One side of a robot's wrist turns in a ball bearing, and a drive shaft runs through the middle of that same pivot. Design the pivot. Distances run along the pivot's axis from the torch's centre line.

The wrist's aluminium cheek ends at 82. It has a 30 mm fitted bore, 11 mm deep, and four M4 threads, 13 mm deep, on a 39 mm circle at 45°. The pivot's bearing, 55 × 72 × 9, lies from 85 to 94 and is fitted from the wrist's side. The drive shaft has two bearings, 10 × 22 × 6, at 72.5 to 78.5 and 92 to 98; both go in from the wrist's side. A 13.5 mm spacer ring on the shaft leaves at 98, and a pulley starts at 101. Radial load is about 300 N, plus 150 N of belt pull at 116.5. 400 a year.

Two sets of bearings share one axis here, so their seats must run true to each other and to the cheek. One turned piece of C45 does that, with the 55 mm journal ground afterwards.

A 30 mm pilot, 9.5 mm long, centres it in the cheek. The journal runs from 82 to 94 and is 0.02 mm over size for a press fit. A 59 mm flange gives the bearing its shoulder at 94 and ends at 100, 1 mm short of the pulley.

Inside, a 22 mm bore takes both shaft bearings, 19.5 mm apart between middles, which steadies the shaft against the overhung belt. The bore has 0.03 mm of play, for bonding. A 2 mm lip with a 19 mm hole stops the outer bearing and clears the spacer ring.

Four M4 screws pass lengthwise between bore and journal, with their heads sunk 4.5 mm, clear of the pulley.

The model, in build123d:

```python
"""Trunnion."""

import math
from typing import NamedTuple
from build123d import *

X, Y, Z = Vector(1, 0, 0), Vector(0, 1, 0), Vector(0, 0, 1)
ORIGIN = Vector(0, 0, 0)
TIGHT, SLIP = 0.02, 0.03  # interference of a pressed ring or diamond pin, and play of a slip or bonded fit
PITCH = {3: 0.5, 4: 0.7, 5: 0.8, 6: 1, 8: 1.25, 10: 1.5, 12: 1.75, 14: 1, 16: 1.5, 20: 1.5, 25: 1.5, 32: 1.5}  # ISO coarse threads; fine ones from M14, for glands
TAP_DRILL = {3: 2.5, 4: 3.3, 5: 4.2, 6: 5, 8: 6.8, 10: 8.5, 12: 10.2, 14: 13, 16: 14.5, 20: 18.5, 25: 23.5, 32: 30.5}
CLEAR = {3: 3.4, 4: 4.5, 5: 5.5, 6: 6.6, 8: 9, 10: 11, 12: 13.5}
POINT, JIG_POINT = math.tan(math.radians(20)), math.tan(math.radians(31))  # height of a drill's point over its radius: 140 degrees, and 118 in a jig
REAM = 0.2


def facing(at, out):
    """The plane through a point that looks along out."""
    return Plane(at, x_dir=Y if abs(out.X) > 0.9 else X, z_dir=out)


def on(at, out, turn=0):
    """Where a round piece sits: its origin on a point, its Z along out."""
    return facing(at, out).location * Rot(0, 0, turn)


def polar(r, angle):
    return r * math.cos(math.radians(angle)), r * math.sin(math.radians(angle))


def spaced(count, first=0):
    return [first + 360 * k / count for k in range(count)]


def ring(at, out, circle, angles):
    """Points on a bolt circle."""
    return [facing(at, out).from_local_coords(polar(circle / 2, a)) for a in angles]


def profile(points, at=ORIGIN, out=Z):
    """The half section of a round shape, from corners (r, height) or (r, height, radius)."""
    face = Face(Wire.make_polygon([p[:2] for p in points]))
    for p in points:
        if len(p) == 3:
            face = face.fillet_2d(p[2], [min(face.vertices(), key=lambda v: math.dist((v.X, v.Y), p[:2]))])
    frame = facing(at, out)
    return Plane(at, x_dir=frame.x_dir, z_dir=-frame.y_dir) * face


def stepped(outside, inside=(), lead=0.4):
    """The half section of a turned piece, from lengths (diameter, from, to) in rising order; outer corners are chamfered where there is room."""
    corners = [(d / 2, z) for d, *ends in outside for z in ends]
    bore = [(d / 2, z) for d, *ends in inside for z in ends][::-1]
    corners += bore or [(0, outside[-1][2]), (0, outside[0][1])]
    points = []
    for a, b, c in zip(corners[-1:] + corners, corners, corners[1:] + corners[:1]):
        convex = (b[0] - a[0]) * (c[1] - b[1]) - (b[1] - a[1]) * (c[0] - b[0]) > 0
        if convex and b[0] and min(math.dist(a, b), math.dist(b, c)) > 2.2 * lead:
            points += [tuple(v + (w - v) * lead / math.dist(b, q) for v, w in zip(b, q)) for q in (a, c)]
        else:
            points.append(b)
    return points


class Holes(NamedTuple):
    """Like holes in one face. A tapped one is drawn at its major diameter."""
    spots: list
    out: Vector
    d: float
    depth: float
    tapped: bool = False
    through: bool = True
    sink: tuple = ()  # counterbore: diameter, depth
    reamed: bool = False
    fine: float = 0  # pitch of a fine thread
    cone: bool = False  # the counterbore ends in a countersink
    runout: float = 0  # of the drill, past a reamer
    point: float = POINT

    @property
    def pitch(self):
        return self.fine or PITCH[self.d]

    @property
    def core(self):
        """The drill's diameter."""
        return self.d - self.fine if self.fine else TAP_DRILL[self.d] if self.tapped else round(self.d - REAM * self.reamed, 1)

    def drilled(self):
        """The depth of the full drill diameter."""
        return self.depth + (0 if self.through else 3 * self.pitch if self.tapped else self.runout)

    def countersink(self):
        """Its diameter and its depth, where it starts in the cone of the counterbore's drill."""
        return self.sink[0] - 2, self.sink[1] + JIG_POINT

    def section(self):
        r, core = self.d / 2, self.core / 2
        mouth = [(self.sink[0] / 2, 0), (self.sink[0] / 2, -self.sink[1]), (r, -self.sink[1])] if self.sink else [(r, 0)]
        if self.cone:
            d, sunk = self.countersink()
            mouth[2:] = [(d / 2, -sunk), (r, r - d / 2 - sunk)]
        runout = [(core, -self.depth), (core, -self.drilled())] if self.drilled() > self.depth else []
        return [(0, 0), *mouth, (r, -self.depth), *runout, (0, -self.drilled() - (0 if self.through else core * self.point))]

    def cutters(self):
        one = Solid.revolve(profile(self.section()), 360, Axis.Z)
        return [one.moved(on(p, self.out)) for p in self.spots]


def clearance(spots, out, size, depth, sink=()):
    return Holes(spots, out, CLEAR[size], depth, sink=sink)


def machine(*features):
    """Cuts holes, seats and grooves from the piece that is being built."""
    if features:
        add([cutter for feature in features for cutter in feature.cutters()], mode=Mode.SUBTRACT, clean=False)


CORNERS = spaced(4, 45)
LEFT_IN = 84
LEFT_FLOOR = 94
TRUNNION_D, TRUNNION_PILOT, TRUNNION_CIRCLE, TRUNNION_END, TRUNNION_LIP = 55, 30, 39, 100, 2
MESH_SHIM = (10.1, 13.5, 0.5)
CHEEK_LEFT = LEFT_IN - 2
MODULE = 1
RING_TEETH = 76
PINION_TEETH = 18
PINION_Y = MODULE * (RING_TEETH + PINION_TEETH) / 2
MITRE_BACK = 25
CROSS_BEARING = (10, 22, 6)
UPPER_BEARING_X = MITRE_BACK + MESH_SHIM[2]


def turned(points, *features):
    with BuildPart() as part:
        revolve(profile(points), Axis.Z)
        machine(*features)
    return part.part


TRUNNION_FROM, TRUNNION_FLOOR = PINION_Y + UPPER_BEARING_X, TRUNNION_END - TRUNNION_LIP
TRUNNION_JOURNAL = (TRUNNION_D + TIGHT, CHEEK_LEFT, LEFT_FLOOR)
TRUNNION_SECTION = stepped([(TRUNNION_PILOT - 0.02, TRUNNION_FROM, CHEEK_LEFT), TRUNNION_JOURNAL, (TRUNNION_D + 4, LEFT_FLOOR, TRUNNION_END)],
                           [(CROSS_BEARING[1] + SLIP, TRUNNION_FROM, TRUNNION_FLOOR), (19, TRUNNION_FLOOR, TRUNNION_END)])
TRUNNION_SCREW_HOLES = clearance(ring(Z * TRUNNION_END, Z, TRUNNION_CIRCLE, CORNERS), Z, 4, TRUNNION_END - CHEEK_LEFT, (7.5, 4.5))

result = turned(TRUNNION_SECTION, TRUNNION_SCREW_HOLES)
```
